- Housing of a small check valve for nitrogen; makes a closed capsule of seat, poppet and spring.
- Datum: the seat-end face, z = 0.
- Seat: rubber ring, 16.3 across and 2 thick, crest at z = 2.7.
- Poppet: disc 13.5 x 1 on the crest; stem 2 in diameter and 5.3 long behind it; lift 2.
- Spring: 5.5 outside, 5.0 inside, needs 6.1 of length behind the closed disc to give 0.08 N.
- Outside, a rubber bore of 17.7, 11.5 deep, grips and seals the capsule.
- Flow 9.4 L/min, either way up. The valve opens at 7 mbar, so the passages should add well under 1 mbar.
- Dry, clean gas; no grease.
- 16,000 a year.

The stem slides dry in clean gas, so the cage is PEEK. It is moulded as a cup, open at the seat's end, and one core forms chamber and guide.

The outside is 18, with a slight taper, and 11 long, so the rubber bore grips it by about 0.15 a side. The mouth is 16.06 across and 2 deep, a press fit for the seat, which ends on a shoulder.

The chamber is 15.2 across, leaving 38 mm² round the disc. Four 3.6 holes in the floor give 41 mm². At 9.4 L/min the gas moves at about 4 m/s, a dynamic pressure near 0.1 mbar.

The guide is a tube from the floor, up to 4.4 outside, so the spring fits round it. It ends at z = 5.7 and stops the disc after 2.0 of lift. The floor is 1.2 thick, with its inner face at 9.8, which gives the spring its 6.1.

The model, in FreeCAD:

```python
"""Valve cage. A cup with the stem's guide and four passages in its floor."""

import math

import FreeCAD as App
import Part
from FreeCAD import Vector

DRAFT = 1
PORT_D = 10
VALVE_D = 18
VALVE_H = 11
WEB_Z = 9.8
SEAT_D = 16
SEAT_H = 2
POPPET_T = 1
POPPET_Z = 2.7
STEM_D = 2
POPPET_LIFT = 2

rim, chamber, guide, stop = VALVE_D / 2, SEAT_D / 2 - 0.4, STEM_D / 2 + 0.12, POPPET_Z + POPPET_T + POPPET_LIFT
points = [(SEAT_D / 2 + 0.03, 0), (rim + 0.06, 0), (rim - 0.06, VALVE_H), (guide, VALVE_H), (guide + 0.06, stop), (guide + 1, stop), (guide + 1.1, WEB_Z),
          (chamber - 0.1, WEB_Z), (chamber, SEAT_H), (SEAT_D / 2, SEAT_H)]
profile = Part.makePolygon([Vector(x, 0, z) for x, z in points + points[:1]])
cage = Part.Face(profile).revolve(Vector(0, 0, 0), Vector(0, 0, 1), 360)

web_t = VALVE_H - WEB_Z
port = Part.makeCone(1.8, 1.8 - web_t * math.tan(math.radians(DRAFT)), web_t, Vector(PORT_D / 2, 0, WEB_Z))
for angle in (45, 135, 225, 315):
    cage = cage.cut(port.rotated(Vector(0, 0, 0), Vector(0, 0, 1), angle))

result = cage
Part.show(result)
```
